The gripper of a bomb disposal robot turns on this shaft, whose front must be an ISO 9409-1-50-4-M6 tool flange, and the gripper's motor, 22 mm across, lies inside it. Measured back from the tool face, the motor's mounting disc, 31.4 mm across, fills 3 to 6 mm and its body ends at 92 mm; ball bearings of 35 mm bore sit at 9 to 16 and 27 to 34 mm, a gear with a 4 mm keyway at 17 to 26 mm with a 1 mm shim on either side, a sensor ring of 28 mm bore at 39.5 to 44 mm, and a slip ring's 23 mm plug enters from behind at 115 mm. The drive gives up to 22 N m, the tool holds 5 kg at 170 mm ahead of the face, the hand's front ends 8 mm behind the face, and 60 shafts a year are built.

The motor inside and the bearings outside fix the tube between them: 23 mm bore, 35 mm journal. That is ample. At 22 N m the shear is 22,000 × 17.5 / 119,850 = 3.2 MPa. So the material is chosen for its threads, keyseat and low mass: 7075, turned from both ends.

- The flange is 63 mm across and 7 mm thick, 1 mm clear of the hand, with four M6 through threads and a reamed 6 mm hole.
- Its 31.5 mm recess is 6.3 mm deep. It takes the motor's disc and, in front of that, the tool's spigot.
- A 38.6 mm shoulder stops the front bearing. Behind the rear one a 1.6 mm groove takes a snap ring, so the stack can't walk off.
- The keyseat is 2.5 mm deep and leaves 3.5 mm of wall.
- Behind the bearings the shaft drops to 28 mm for the sensor ring.

The model, in CadQuery:

```python
"""Roll shaft. Z runs forward along its axis: the tool face lies at z = 131, the rear end at z = 16."""

import cadquery as cq

LEAD_IN = 0.5
KEY_PRESS = 0.03
ROLL_BLOCK, NOSE_END, TOOL_FACE = (92, 104), 123, 131
ROLL_BEARING, ROLL_GEAR, ROLL_KEY, ROLL_SHAFT_END = (35, 47, 7), (104, 115), 4, 16
ROLL_KEY_SPAN = (105, 114)
ROLL_SHAFT_BORE = 23
ROLL_RING = (33.7, 38.3, 1.5)  # snap ring SW 35
ROLL_RING_Z = ROLL_BLOCK[1] - ROLL_BEARING[2] - ROLL_RING[2]
TOOL_CIRCLE, TOOL_PILOT, TOOL_RECESS, TOOL_PIN_D = 50, 31.5, 6.3, 6  # ISO 9409-1-50-4-M6


def keyseat_floor(d, key):
    return d / 2 - key / 2 - 0.5


r, bore, shoulder = ROLL_BEARING[0] / 2, ROLL_SHAFT_BORE / 2, ROLL_GEAR[1] + ROLL_BEARING[2]
pilot, flange_back = TOOL_PILOT / 2, NOSE_END + 1

# Half section as (radius, z), chamfers included
section = [
    (bore, ROLL_SHAFT_END + LEAD_IN),
    (bore + LEAD_IN, ROLL_SHAFT_END),
    (14 - 0.5, ROLL_SHAFT_END),
    (14, ROLL_SHAFT_END + 0.5),
    (14, ROLL_BLOCK[0]),
    (r - 1, ROLL_BLOCK[0]),
    (r, ROLL_BLOCK[0] + 1),
    (r, shoulder),
    (19.3, shoulder),
    (19.3, flange_back),
    (31.5 - 0.5, flange_back),
    (31.5, flange_back + 0.5),
    (31.5, TOOL_FACE - 0.5),
    (31.5 - 0.5, TOOL_FACE),
    (pilot + LEAD_IN, TOOL_FACE),
    (pilot, TOOL_FACE - LEAD_IN),
    (pilot, TOOL_FACE - TOOL_RECESS),
    (bore, TOOL_FACE - TOOL_RECESS),
]
shaft = cq.Workplane("XZ").polyline(section).close().revolve(360, (0, 0), (0, 1))

# its flange: ISO 9409-1-50-4-M6
shaft = (
    shaft.copyWorkplane(cq.Workplane("XY", origin=(0, 0, TOOL_FACE)))
    .polarArray(TOOL_CIRCLE / 2, 45, 360, 4)
    .hole(6)
)
shaft = (
    shaft.copyWorkplane(cq.Workplane("XY", origin=(0, 0, TOOL_FACE)))
    .pushPoints([(0, TOOL_CIRCLE / 2)])
    .cskHole(TOOL_PIN_D, TOOL_PIN_D + 2 * LEAD_IN, 90)
)

# Keyseat
floor = keyseat_floor(2 * r, ROLL_KEY)
keyseat = (
    cq.Workplane("YZ", origin=(floor, 0, sum(ROLL_KEY_SPAN) / 2))
    .slot2D(ROLL_KEY_SPAN[1] - ROLL_KEY_SPAN[0], ROLL_KEY - KEY_PRESS, 90)
    .extrude(r - floor)
)

# Snap ring groove
groove = (
    cq.Workplane("XY", origin=(0, 0, ROLL_RING_Z - 0.1))
    .circle(r)
    .circle(ROLL_RING[0] / 2)
    .extrude(ROLL_RING[2] + 0.1)
)

result = shaft.cut(keyseat).cut(groove)
```
